Under a rotary table for milling sits the gear that turns it, 5° for each turn of a hand-driven worm.

Depths are below the table's underside, radii from its axis.
- Table: spigot 35.99 mm across, 8 mm long; six M4 holes at 23.5 mm radius; 3 mm oil outlets, each midway in angle between two of these holes, at 22.5 mm, for the bearing below, and at 36 mm, for the teeth.
- Worm: single start, right-hand, module 1, 14° flanks, 14 mm pitch diameter, 16 mm outside. Its axis is 43 mm out and 14 mm down. It backs out 2.7 mm, level, to free the table.
- Body: cavity 82 mm across, 23.5 mm deep. A 56 mm boss rises in its middle to 9 mm below the table.

Feeding puts 17.2 N m on the gear. It runs in grease, oiled daily, and must be replaceable. Volume: 1,500 a year.

A single-start worm moves one tooth a turn, so 5° takes 72 teeth. They are straight helical, slanted 4.1° to suit the worm. A throat over the 10 mm face would need √(8² − 5²) − √(6² − 5²) = 2.9 mm of withdrawal. Straight teeth overlap the worm by 2 mm and clear it by 0.7 mm.

They touch the worm only at points, under 17.2/0.036 = 478 N. The wheel is therefore hobbed in 31CrMoV9 and nitrided, then its bore is ground true to the teeth.

The 66 mm neck lies 1.75 mm below the tooth roots, so the hob runs out freely and the outer oil outlet stays open. A 58 mm recess clears the body's boss by 1 mm all round. The 8 mm web takes six screws, at 17.2/0.0235/6 = 122 N each. Their heads are sunk, as only 1 mm is left above the boss. A 4.5 mm hole passes the bearing's oil.

The model, in CadQuery:

```python
"""Worm wheel.

The model's z runs up from the wheel's lower face, 19 mm below the table's underside.
The constants that end in _Z, and TABLE_UNDER, are heights above the body's base.
"""

from math import acos, atan, cos, degrees, pi, radians, sin, tan
import cadquery as cq

EDGE = 0.5
MODULE, TEETH, PRESSURE_ANGLE, BACKLASH = 1, 72, 14, 0.06  # at this angle two or three teeth always share the load
WORM_PITCH_D = 14
WHEEL_FACE = 10
LEAD, LEAD_ANGLE = pi * MODULE, degrees(atan(MODULE / WORM_PITCH_D))
WHEEL_D = MODULE * (TEETH + 2)
WORM_Z = 35
SEAT_Z = 49
HUB_Z = 40
TABLE_UNDER = SEAT_Z
SPINDLE_OIL_R = 22.5
SPINDLE_OIL_ANGLE = 60
SPIGOT_D = 36
SPIGOT_Z = HUB_Z + 1
WHEEL_Z = WORM_Z - WHEEL_FACE / 2
WHEEL_H, WHEEL_WEB, WHEEL_HUB_D, WHEEL_CUP_D = TABLE_UNDER - WHEEL_Z, TABLE_UNDER - SPIGOT_Z, 66, 58
WHEEL_SCREWS = 6
WHEEL_SCREW_R = 23.5
WHEEL_SCREW_ANGLE = 30
M4_CLEARANCE, COUNTERBORE_D, COUNTERBORE_DEPTH = 4.5, 8, 4.2


def polar(r, angle):
    return r * cos(radians(angle)), r * sin(radians(angle))


DOWN = (0, 0, -1)
WHEEL_HOLES = [polar(WHEEL_SCREW_R, WHEEL_SCREW_ANGLE + k * 360 / WHEEL_SCREWS) for k in range(WHEEL_SCREWS)]


def tooth_gap():
    """The involute gap between two teeth of the wheel, about the x axis."""
    pitch_r, pressure = MODULE * TEETH / 2, radians(PRESSURE_ANGLE)
    flank = []
    for rise in (-1.25, -0.6, 0, 0.6, 1.25):
        r = pitch_r + rise * MODULE
        roll = acos(min(pitch_r * cos(pressure) / r, 1))
        half = (LEAD / 2 + BACKLASH) / 2 / pitch_r + tan(roll) - roll - tan(pressure) + pressure
        flank.append(polar(r, degrees(half)))
    other = [(x, -y) for x, y in reversed(flank)]
    return (
        cq.Workplane("XY")
        .spline(flank)
        .lineTo(*other[0])
        .spline(other[1:], includeCurrent=True)
        .close()
        .val()
    )


twist = degrees(WHEEL_FACE * tan(radians(LEAD_ANGLE)) / (MODULE * TEETH / 2))
sections = [
    tooth_gap().moved(cq.Location((0, 0, k * WHEEL_FACE), (0, 0, 1), (k - 0.5) * twist)) for k in (0, 1)
]
gap = cq.Solid.makeLoft(sections)
gaps = cq.Workplane("XY").polarArray(0, 0, 360, TEETH).eachpoint(lambda loc: gap.moved(loc))

wheel = (
    cq.Workplane("XY")
    .circle(WHEEL_D / 2)
    .extrude(WHEEL_FACE)
    .faces(">Z")
    .workplane()
    .circle(WHEEL_HUB_D / 2)
    .extrude(WHEEL_H - WHEEL_FACE)
    .faces("<Z")
    .workplane()
    .circle(WHEEL_CUP_D / 2)
    .cutBlind(-(WHEEL_H - WHEEL_WEB))
    .faces(">Z")
    .workplane()
    .hole(SPIGOT_D)
)
wheel = wheel.faces(">Z").edges().chamfer(EDGE)
wheel = wheel.faces("<Z").edges(cq.selectors.RadiusNthSelector(0)).chamfer(EDGE)

wheel = (
    wheel.copyWorkplane(cq.Workplane(cq.Plane((0, 0, WHEEL_H - WHEEL_WEB), (1, 0, 0), DOWN)))
    .pushPoints(WHEEL_HOLES)
    .cboreHole(M4_CLEARANCE, COUNTERBORE_D, COUNTERBORE_DEPTH)
)
wheel = (
    wheel.copyWorkplane(cq.Workplane("XY", origin=(0, 0, WHEEL_H)))
    .pushPoints([polar(SPINDLE_OIL_R, SPINDLE_OIL_ANGLE)])
    .hole(M4_CLEARANCE)  # under the spindle's oilway
)

result = wheel.cut(gaps)
```
